A raised, decorative plate for the top of a toy robot's head, in a second colour.

- Origin: the head's centre, on the seam between its front and back shells. y points back, z up.
- At the seam the head is a squarish oval, 26.8 mm half width and 26.4 half height. Its top falls to z = 25.7 at y = −16 and to 24.0 at y = 12.
- The seam has a slot at the top, 7.2 mm wide and 1.9 thick, centred on x = 0.
- Below this slot, a 2 mm screw that joins the shells runs from back to front at x = 0, z = 16.5. The shells' bosses for it, 4.2 mm across in front and 6.6 behind, leave a gap of 1.6 mm, centred on the seam.
- Antennas stand beside the head from |x| = 25 outward.
- A child leans on the plate with 50 N, straight down, and must not be able to pick it off.
- It goes on after the shells are put together and before that screw is driven. Yearly need: 100,000.

The shells' own screw can hold this plate too, so it needs no fastener that shows. A tab 6.7 mm wide and 1.5 thick at its foot goes down through the slot. The screw passes through a 2.2 mm hole in it and locks the plate on. At the screw the tab is 1.59 mm thick, and the bosses clamp it. At their upper edges its draft makes it 0.05 mm thicker than their gap; the shells, not yet screwed together there, give way by that much as it goes in.

The underside follows the head 0.1 mm above its surface. Under 50 N the plate settles on the shell and the load spreads, so the tab does not carry it alone.

The plate is about 2.2 mm thick at the middle. It is 40 mm wide towards the back, which keeps it clear of the antennas, and narrower in front. A panel sunk 0.6 mm gives it relief and leaves 1.6 mm of wall.

It is injection moulded in dark ABS. The mould opens upward along a parting that follows the head's curve, and one slide cores the hole in the tab.

CAD program (CadQuery, mm):

```python
"""Crown."""

import math
import cadquery as cq

DRAFT = 1.0
FINE_DRAFT = 0.6
SCREW_HOLE = 2.2
FACE_Y, FACE_R = -21, 24.7
SKULL_FRONT = [(FACE_Y, FACE_R, FACE_R, 2), (-16, 26, 25.7, 2.3), (-10.5, 26.5, 26.1, 2.45), (-5, 26.68, 26.3, 2.5), (0, 26.8, 26.4, 2.5)]
SKULL_BACK = [SKULL_FRONT[-1], (6, 26.1, 25.7, 2.5), (12, 24.3, 24, 2.45), (17, 21.3, 21, 2.4), (21, 17, 16.8, 2.3), (24, 11.4, 11.2, 2.1), (25.5, 6, 6, 2)]
TOP_SCREW = (0, 16.5)
CREST = [(-20, 28.5, 27.9, 2.9), (-10.5, 28.8, 28.5, 2.7), (0, 28.9, 28.7, 2.55), (6, 28.3, 28.2, 2.5), (12, 26.6, 26.6, 2.45), (18, 23.2, 23.2, 2.4)]
CREST_PLAN = [(0, -16.5), (11, -18), (12.6, -7), (15.2, 3), (20.5, 12), (19, 16), (0, 16.5)]
CREST_PANEL, PANEL_DEPTH = [(8, -5), (10, 4), (13, 21)], 0.6
TAB_W, TAB_T = 7, 1.6


def slope(degrees):
    return math.tan(math.radians(degrees))


def polar(radius, degrees):
    return radius * math.cos(math.radians(degrees)), radius * math.sin(math.radians(degrees))


def both_sides(half):
    """A closed outline from its right half."""
    return [*half, *((-u, v) for u, v in reversed(half) if u)]


def polygon(points, radius):
    return cq.Sketch().polygon([*points, points[0]]).vertices().fillet(radius)


def oval(y, half, high, full, start=97.5):
    """A section at y that is an ellipse at fullness 2 and squarer above."""
    points = []
    for k in range(24):
        u, v = polar(1, start + 15 * k)
        r = (abs(u) ** full + abs(v) ** full) ** (-1 / full)
        points.append(cq.Vector(half * r * u, y, high * r * v))
    edge = cq.Edge.makeSpline(points, periodic=True, parameters=list(range(25)))
    return cq.Wire.assembleEdges([edge])


def inset_rows(rows, inset):
    """The rows of a surface that lies inset under the given one; the flat ends move in by the inset too."""
    out = []
    for k, (y, half, high, full) in enumerate(rows):
        a, b = rows[max(k - 1, 0)], rows[min(k + 1, len(rows) - 1)]
        lean = math.atan2(b[1] - a[1], b[0] - a[0])
        end = (k == 0) - (k == len(rows) - 1)
        if end:
            along, radial = end * inset, inset * (1 - abs(math.sin(lean))) / math.cos(lean)
        else:
            along, radial = inset * math.sin(lean), inset * math.cos(lean)
        out.append((y + along, half - radial, high - radial, full))
    return out


def head_loft(rows):
    return cq.Workplane(obj=cq.Solid.makeLoft([oval(*row) for row in rows]))


def skull(inset):
    """The head's whole shell."""
    return head_loft(inset_rows(SKULL_FRONT + SKULL_BACK[1:], inset))


crown = (
    cq.Workplane("XY", origin=(0, 0, 10))
    .placeSketch(polygon(both_sides(CREST_PLAN), 2))
    .extrude(22, taper=DRAFT)
    .intersect(head_loft(CREST))
    .cut(skull(-0.1))
)

# the sunken panel
panel = (
    cq.Workplane("XY", origin=(0, 0, 10))
    .placeSketch(polygon(both_sides(CREST_PANEL), 2.5))
    .extrude(22)
    .cut(head_loft([(y, a - PANEL_DEPTH, c - PANEL_DEPTH, full) for y, a, c, full in CREST]))
)
crown = crown.cut(panel)

# A tab goes down through the seam, and the head's top screw through the tab
foot = TOP_SCREW[1] - 3
length = 27.4 - foot
grow = 2 * length * slope(FINE_DRAFT)
tab = (
    cq.Workplane("XY", origin=(0, 0, foot))
    .rect(TAB_W - 0.3, TAB_T - 0.07)
    .workplane(offset=length)
    .rect(TAB_W - 0.3 + grow, TAB_T - 0.07 + grow)
    .loft(ruled=True)
)
screw = cq.Workplane("XZ", origin=(0, -2, TOP_SCREW[1])).circle(SCREW_HOLE / 2).extrude(-4)

result = crown.union(tab).cut(screw)
```
